Each end of a ball slide's moving table is closed by a plate, two per slide and 600 a year. The table's end is a U, 66.5 mm wide and 24.7 mm high, with a throat 46.4 mm wide under a 9.5 mm deck. Measured from the table face, the plate must keep in four 4 mm rods, 24.8 mm either side of centre at 17.5 ± 3.66 mm, and a thin gib just outside one pair. A ball retainer on each side, between 19.9 and 22.5 mm from centre at a height of 17.5 mm, may push on it with 75 N.

The fixed body's rib, 38.1 mm wide with its top at 10.3 mm, slides through the plate; its foot lies at 26.3 mm. Two 4 mm rods in each side of the rib, at the same heights as the table's, stand 0.45 mm out of it. Two #6-32 button heads, 6.7 mm across, hold the plate, 56 mm apart at 8.3 mm. Customers bolt flat loads onto the table.

The plate has to reach inward far enough to catch the retainers, yet let the rib through. I cut a notch 40.1 mm wide, which clears the rib by 1 mm on each side and at its top, and the rib's rods by 0.55 mm. It leaves the plate overlapping each retainer by 2.4 mm.

That leaves two legs 13 mm wide. A retainer bends its leg at the edge of the screw head, 5.85 mm away: 75 × 5.85/(13/6) = 200 MPa in 1 mm sheet. It also pushes 5.3 mm off the leg's middle, and this twist adds a shear of 75 × 5.3/(13/3) = 92 MPa. Together they make √(200² + 3 × 92²) = 256 MPa, and S355 yields at 355 MPa. Soft sheet would take a set, so it is S355, laser cut and blackened. The shape is flat and symmetric, so one part serves both ends.

The outer edges stand 0.2 mm back from the table face and the sides, so that the plate doesn't prop up a load bolted to the table. Its holes give it 0.2 mm of play, which would use this up, so it must be held back from the table face while its screws are tightened. The legs end level with the skirts, 1.6 mm from the foot. The corners at the legs' ends are rounded to 0.75 mm.

CAD program (CadQuery, mm):

```python
"""Carriage end plate, for the moving table.

The origin is on the axis of the slide's lead screw, 22.3 mm from the table face. z points from the table face
toward the fixed body's foot, so a height measured from the table face is z + 22.3.
"""

import cadquery as cq

UNC6_CLEARANCE = 3.9
WIDTH = 66.5
HEIGHT = 44.5
SIDE_X = WIDTH / 2
MOUNT_Z = 22.2  # the fixed body's mounting face, from the lead screw's axis
TABLE_Z = MOUNT_Z - HEIGHT
BASE_H = 34.2
RIB_W = 38.1
RIB_Z = MOUNT_Z - BASE_H
CARRIAGE_H = 24.7
SKIRT_Z = TABLE_Z + CARRIAGE_H
PLATE_T = 1
PLATE_INSET = 0.2  # the plate stands back from the table face and the sides
PLATE_GAP = 1
PLATE_R, PLATE_INNER_R = 1.5, 0.3
CARRIAGE_PLATE_PITCH, CARRIAGE_PLATE_Z = 56, -14


def symmetric(half):
    """A closed outline of (x, z, corner radius) from its right half."""
    return half + [(-x, z, r) for x, z, r in reversed(half)]


PLATE_X, NOTCH_X = SIDE_X - PLATE_INSET, RIB_W / 2 + PLATE_GAP
CARRIAGE_PLATE_OUTLINE = symmetric([
    (PLATE_X, TABLE_Z + PLATE_INSET, PLATE_R), (PLATE_X, SKIRT_Z, PLATE_R / 2),
    (NOTCH_X, SKIRT_Z, PLATE_R / 2), (NOTCH_X, RIB_Z - PLATE_GAP, PLATE_INNER_R)])

plate = (
    cq.Workplane("XZ")
    .polyline([(x, z) for x, z, _ in CARRIAGE_PLATE_OUTLINE])
    .close()
    .extrude(-PLATE_T)
)
for x, z, r in CARRIAGE_PLATE_OUTLINE:
    plate = plate.edges(cq.selectors.NearestToPointSelector((x, PLATE_T / 2, z))).fillet(r)

result = (
    plate.copyWorkplane(cq.Workplane("XZ"))
    .center(0, CARRIAGE_PLATE_Z)
    .rarray(CARRIAGE_PLATE_PITCH, 1, 2, 1)
    .hole(UNC6_CLEARANCE)
)
```
